A robot's wheel housing hangs by this part from a vertical ram, whose hub has a 79.8 mm spigot and six M8 screws on a 114 mm circle, the first 15 degrees ahead of outboard. Measured from the ram's axis, an upright plate below, 20 mm thick and centred 113 mm outboard, brings 8 mm dowels at 135 mm ahead and behind; end plates and their side cover reach 410 mm ahead, 260 mm behind and 320 mm outboard, stiffeners stand 194 mm ahead and behind and reach 155 mm inboard, and a motor 210 mm across rises past this level, 67 mm and more inboard, from 205 mm ahead. Two plates round the motor's gearbox, 12 mm thick, also hang from this part, centred 59 mm inboard and 404 mm ahead. A 14 mm rod for the lift's end switches slides through it 135 mm outboard, two M25 cable glands screw into it 232 and 274 mm outboard and 315 mm ahead, and a pull handle takes M5 screws 165 mm outboard, 132 and 232 mm behind. Tyre forces of 1,250 N act 764 mm below, in mud, and eight are needed a year, half of them mirrored.

The tyre's force reaches the hub as 1,250 x 0.764 = 955 Nm. Shared round six screws on 114 mm, that is about 2 x 955 / (6 x 0.057) = 5.6 kN on the worst. Plate 12 mm thick in 6061-T6 gives M8 one and a half diameters of thread. Bending round the hub remains to be measured.

The outline covers the end plates and stiffeners, 475 x 670 mm, with one corner cut away from 65 mm inboard and 200 mm ahead, where the motor rises. One dowel enters a round hole and the other a 10 x 8 mm slot, so a small error in their distance doesn't matter.

All holes go right through and the hub's seat is chamfered on both faces, so one laser program serves both hands. Seat and slot are milled in one set-up, and the round dowel hole is reamed in it too, as a laser's cut is too rough and tapered to locate a dowel.

CAD program (CadQuery, mm):

```python
"""Top plate."""

import math
import cadquery as cq

PLATE = 12
LEG_PLATE = 20
LEAD_IN = 0.5
HUB_SEAT = 80
TRIP_ROD = [(14, 283)], []
RAM_HUB_PCD = 114
SENSING_GAP = 2
UNIT_X, UNIT_Y = (-155, 320), (-260, 410)
NOTCH_X, NOTCH_Y = -65, 200
LEG_X = 103
LEG_MIDDLE = LEG_X + LEG_PLATE / 2
TRIP_X = 135
GUSSET_Y = (-NOTCH_Y + PLATE / 2, NOTCH_Y - PLATE / 2)
END_Y = (UNIT_Y[0] + PLATE / 2, UNIT_Y[1] - PLATE / 2)
MOTOR_PLATE_X = NOTCH_X + PLATE / 2
LEG_SCREW_Y = (-200, -70, 70, 200, 380)
END_TOP_X = (150, 280)
LEG_DOWEL_Y = (-135, 135)
TOP_SLOT = (10, 8)  # the top plate takes the leg plate's first dowel in a hole and the second in this slot
GUSSET_TOP_X = (-120, 20)
MOTOR_PLATE_TOP_Y = (228, 390)
FRONT_TOP_X = (-10, 60)
UNIT_GLANDS = [(232, 315), (274, 315)]
HANDLE_X = 165
HANDLE_Y = (-232, -132)
CLEARANCE = {3: 3.4, 4: 4.5, 5: 5.5, 6: 6.6, 8: 9, 10: 11}
GLAND_THREAD = 25


def polar(r, angle):
    return r * math.cos(math.radians(angle)), r * math.sin(math.radians(angle))


def ring(count, across, start=0, centre=(0, 0)):
    """The places on a bolt circle."""
    return [(centre[0] + x, centre[1] + y) for x, y in (polar(across / 2, start + 360 * k / count) for k in range(count))]


def top_screws():
    return [(x, y) for x in END_TOP_X for y in END_Y] + [(x, y) for x in GUSSET_TOP_X for y in GUSSET_Y]


def gearbox_case_screws():
    return [(MOTOR_PLATE_X, y) for y in MOTOR_PLATE_TOP_Y] + [(x, END_Y[1]) for x in FRONT_TOP_X]


def make_top_plate():
    (inner, outer), (rear, front) = UNIT_X, UNIT_Y
    plate = (
        cq.Workplane("XY")
        .polyline([(inner, rear), (outer, rear), (outer, front), (NOTCH_X, front), (NOTCH_X, NOTCH_Y), (inner, NOTCH_Y)])
        .close()
        .extrude(PLATE / 2, both=True)
    )
    # the hub seat, with both mouths chamfered
    plate = (
        plate.faces(">Z").workplane(origin=(0, 0, 0))
        .hole(HUB_SEAT)
        .edges("%CIRCLE").chamfer(LEAD_IN)
    )
    return (
        plate.faces(">Z").workplane(origin=(0, 0, 0))
        .pushPoints(ring(6, RAM_HUB_PCD, 15)).hole(8)
        .pushPoints([(LEG_MIDDLE, y) for y in LEG_SCREW_Y]).hole(CLEARANCE[8])
        .pushPoints([(LEG_MIDDLE, LEG_DOWEL_Y[0])]).hole(8)
        .pushPoints([(LEG_MIDDLE, LEG_DOWEL_Y[1])]).slot2D(*TOP_SLOT, angle=90).cutThruAll()
        .pushPoints(top_screws() + gearbox_case_screws()).hole(CLEARANCE[6])
        .pushPoints([(HANDLE_X, y) for y in HANDLE_Y]).hole(CLEARANCE[5])
        .pushPoints([(TRIP_X, 0)]).hole(TRIP_ROD[0][0][0] + 2 * SENSING_GAP)
        .pushPoints(UNIT_GLANDS).hole(GLAND_THREAD)
    )


result = make_top_plate()
```
